At the rear of a small fan's bearing, this part keeps the oil in and the dust out, and takes the end thrust of the shaft, a steady push of less than 5 N. It goes into a round well in the glass-filled PBT frame, 7.6 mm across at the frame's rear face and 7.5 mm at 4.5 mm depth, where the bronze bearing's end lies; the first 1.4 mm of the well are widened to 9 mm or slightly more. Measured from the same rear face, the turning 3 mm shaft ends at 1.8 mm on a loose plastic disc, 5 mm across and 0.5 mm thick, and carries a 5 mm washer between 3.6 and 4.2 mm; a flat label is stuck over everything afterwards, and 200,000 are needed a year.

The plug is a small cup with its open end towards the bearing. It is 4.5 mm long, so its rim meets the bearing's end and shuts it in, while its floor is level with the frame and lets the label lie flat.

The floor is 1.3 mm thick. With the 0.5 mm disc on it, the shaft's tip rests at exactly 1.8 mm. The bore is about 5.4 mm, which centres the disc and leaves the 5 mm washer free to turn. That leaves a wall of 0.9 mm at the rim and 1 mm at the floor.

Outside it tapers from 7.4 to 7.3 mm, so it slides in with about 0.2 mm of play for glue, and the widened mouth of the well holds a full ring of it. Glue also seals, which a snap fit wouldn't. It is moulded in PBT with 30% glass, the frame's own material, so both swell alike with heat. The gate is on the edge, where its stub disappears into the glue.

CAD program (CadQuery, mm):

```python
"""Dust plug."""

import cadquery as cq

SLOPE = 0.012  # draft of round walls, 0.7 degrees
PLUG_D = 7.4
PLUG_WALL = 0.9
PLUG_FLOOR = 1.3
BUSH_Z = 4.5

bore = PLUG_D / 2 - PLUG_WALL - BUSH_Z * SLOPE

plug = (
    cq.Workplane("XZ")
    .polyline(
        [
            (0, 0),
            (PLUG_D / 2, 0),
            (PLUG_D / 2 - BUSH_Z * SLOPE, BUSH_Z),
            (bore - PLUG_FLOOR * SLOPE, BUSH_Z),
            (bore - BUSH_Z * SLOPE, PLUG_FLOOR),
            (0, PLUG_FLOOR),
        ]
    )
    .close()
    .revolve(360, (0, 0), (0, 1))
)

result = plug
```
